Thirty dials a year are needed for the handwheel shaft of a rotary table. The dial shows minutes of rotation, and the user sets it to zero wherever a job starts.

Stations are counted outward from a 40 mm shoulder on the shaft.

- One shaft turn moves the table 3°. Each minute needs its own line.
- A fixed vernier drum, 168 mm across, ends 0.5 mm before the shoulder. It reads sixths of a division.
- Shaft: 24.94 mm across beyond the shoulder.
- Handwheel: its 48 mm hub ends at 14 mm and can be pressed towards the shoulder by a screw. Its disc begins at 37 mm.
- With the screw eased, the dial must turn by hand without moving the shaft; with it tight, it must follow the shaft.
- The tilt scale passes 97 mm from the shaft's axis.
- Wet hands, coolant and chips.

Three degrees are 180 minutes, so the dial carries 180 lines, 2° apart. On a 168 mm drum that is π × 168 / 180 = 2.9 mm a line, and a sixth of it, the vernier's step, is still 0.5 mm. The lines are 0.2 mm wide, start at the face next to the vernier, and are longer at every fifth and tenth. Without figures the 18 longest look alike, and a user can't tell which one was set to zero, so every tenth is numbered, 0 to 170, in engraved figures 4 mm high. They stand 1 mm beyond the lines, upright to a user at the handwheel, and rise as the shaft is turned clockwise.

The dial is clamped, not keyed. Its 14 mm web lies between the shaft's shoulder and the handwheel's hub, and friction on both faces carries it round. When the hub is eased, it turns on the shaft with 0.06 mm of play.

Beyond the web a recess 52 mm across lets the hub in, so the dial can reach 35 mm along the shaft without making it longer. That leaves room outside the scale for a 170 mm band, 17 mm wide, where fingers turn it without covering the lines. The band stops 2 mm short of the handwheel. A smooth band is a poor hold for wet fingers, so this one has a straight knurl at 1 mm pitch: 534 grooves, 0.4 mm deep. The dial is turned from C45.

The part in build123d (millimetres):

```python
"""Dial, along Z. Stations count from the table's middle, so the shaft's shoulder is at DIAL_X, 346."""

from math import dist
from build123d import *

LINE_W, LINES = 0.2, {1: 2.5, 5: 3.5, 10: 4.5}  # width and lengths of the engraved lines on the drums
FIGURE_H, FIGURE_DEEP = 4, 0.3  # height of the engraved figures, and depth at the middle of a number
KNURLS, KNURL_DEEP = 534, 0.4  # grooves round the band, 1 mm apart, and their depth
DIAL_BORE = 25
DIAL_X = 346
WHEEL_X = 383
DIAL_D = 168
BANDS = 300, 330, 364  # the last is where the dial's scale meets its knurled band; the others belong to neighbouring rings
HUB_X = 360


def marks(count, step, start=0, lengths=LINES):
    """A scale: the angles of its ticks, by their length."""
    return {length: [start + k * step for k in range(count) if every == max(n for n in lengths if k % n == 0)] for every, length in lengths.items()}


DIAL_MARKS = marks(180, 2)
DIAL = [(DIAL_BORE, DIAL_X, 0.3), (DIAL_D, DIAL_X), (DIAL_D, BANDS[2]), (DIAL_D + 2, BANDS[2], 0.5), (DIAL_D + 2, WHEEL_X - 2, 0.5), (52, WHEEL_X - 2, 0.5),
        (52, HUB_X), (DIAL_BORE, HUB_X, 0.3)]


def corners(outline):
    """A half section as (radius, station) points, with its chamfers."""
    plain, points = [(p[0] / 2, p[1]) for p in outline], []
    for k, (p, (_, _, *size)) in enumerate(zip(plain, outline)):
        sides = plain[k - 1], plain[(k + 1) % len(plain)]
        points += [tuple(a + (b - a) * size[0] / dist(p, q) for a, b in zip(p, q)) for q in sides] if size else [p]
    return points


def section(outline):
    with BuildSketch(Plane.XZ) as half:
        Polygon(*corners(outline), align=None)
    return half.sketch


def ticks(d, station, way, scale):
    """Lines along a drum, from its end face."""
    with BuildPart() as lines:
        for length, angles in scale.items():
            with BuildSketch(Plane.XY.offset(station)):
                with Locations(*[Rot(0, 0, a) * Pos(d / 2, 0) for a in angles]):
                    Circle(LINE_W / 2)
            extrude(amount=way * length)
    return lines.part


def figures(d, station, labels):
    """Numbers round a drum, by their angle, with their tops at this station."""
    with BuildPart() as numbers:
        for angle, label in labels.items():
            with BuildSketch(Rot(0, 0, angle) * Pos(d / 2 - FIGURE_DEEP, 0, station) * Rot(0, 90, 0) * Rot(0, 0, -90)):
                Text(label, FIGURE_H / 0.72, align=(Align.CENTER, Align.MAX))  # a figure's height is 0.72 of the font's size
            extrude(amount=2 * FIGURE_DEEP)
    return numbers.part


with BuildPart() as dial:
    revolve(section(DIAL), Axis.Z)
    add(ticks(DIAL_D, DIAL_X, 1, DIAL_MARKS), mode=Mode.SUBTRACT)
    add(figures(DIAL_D, DIAL_X + LINES[10] + 1, {angle: str(angle // 2) for angle in DIAL_MARKS[LINES[10]]}), mode=Mode.SUBTRACT)
    with BuildSketch(Plane.XY.offset(BANDS[2])):  # the band's knurl, which runs out in its chamfers
        with PolarLocations(DIAL_D / 2 + 1, KNURLS):
            RegularPolygon(KNURL_DEEP, 4)
    extrude(amount=WHEEL_X - 2 - BANDS[2], mode=Mode.SUBTRACT)

result = dial.part
```
